The builder's name has to be readable from across a fabrication hall. It goes on the flat front panel of a gas box that rides on a cutting gantry.

- The panel is 2 mm steel, 884 mm wide and 550 mm high, and is taken off for service.
- Its six screws sit 15 mm from the side edges, at 30, 275 and 520 mm above the lower edge. They must stay free.
- The panel must not be pierced.
- The surface takes paint or print, and is wiped down often.
- No sharp corners at hand height.
- Twelve a year, each lettered for its customer.

Size makes a name readable, so the plate takes two thirds of the panel's width: 608 × 245 mm. That leaves well over 100 mm at each side for the screws.

I cut it from 2 mm aluminium 5052. At that thickness it stays flat over its length, weighs 0.8 kg, and won't rust where wiping wears the coating. It is glued on, so neither the plate nor the panel has holes. The corners are rounded to 12 mm, which keeps them from catching a sleeve or starting to peel.

Laser cutting needs no tool, and powder coating gives a ground for the lettering.

The model, in build123d:

```python
"""Name plate. The origin is the middle of its glued back, and its face looks toward -y.
On the panel that middle lies halfway across, 381 above the lower edge: the third number of NAME_PLATE."""

from build123d import *

SKIN = 2
NAME_PLATE = (608, 245, 381)


def outline(points, plane=Plane.XY):
    """A sketch through corners (a, b) or rounded corners (a, b, radius)."""
    turn = sum(p[0] * q[1] - p[1] * q[0] for p, q in zip(points, [*points[1:], points[0]]))
    with BuildSketch(plane) as sketch:
        Polygon(*[p[:2] for p in points[::1 if turn > 0 else -1]], align=None)
        for a, b, radius in (p for p in points if len(p) > 2):
            fillet(sketch.vertices().sort_by_distance((a, b, 0))[0], radius)
    return sketch.sketch


def rectangle(a0, a1, b0, b1, radius=0, plane=Plane.XY):
    return outline([(a, b, radius)[:3 if radius else 2] for a, b in ((a0, b0), (a1, b0), (a1, b1), (a0, b1))], plane)


w, h, _ = NAME_PLATE
with BuildPart() as part:
    extrude(rectangle(-w / 2, w / 2, -h / 2, h / 2, 12, Plane.XZ), SKIN)

result = part.part
```
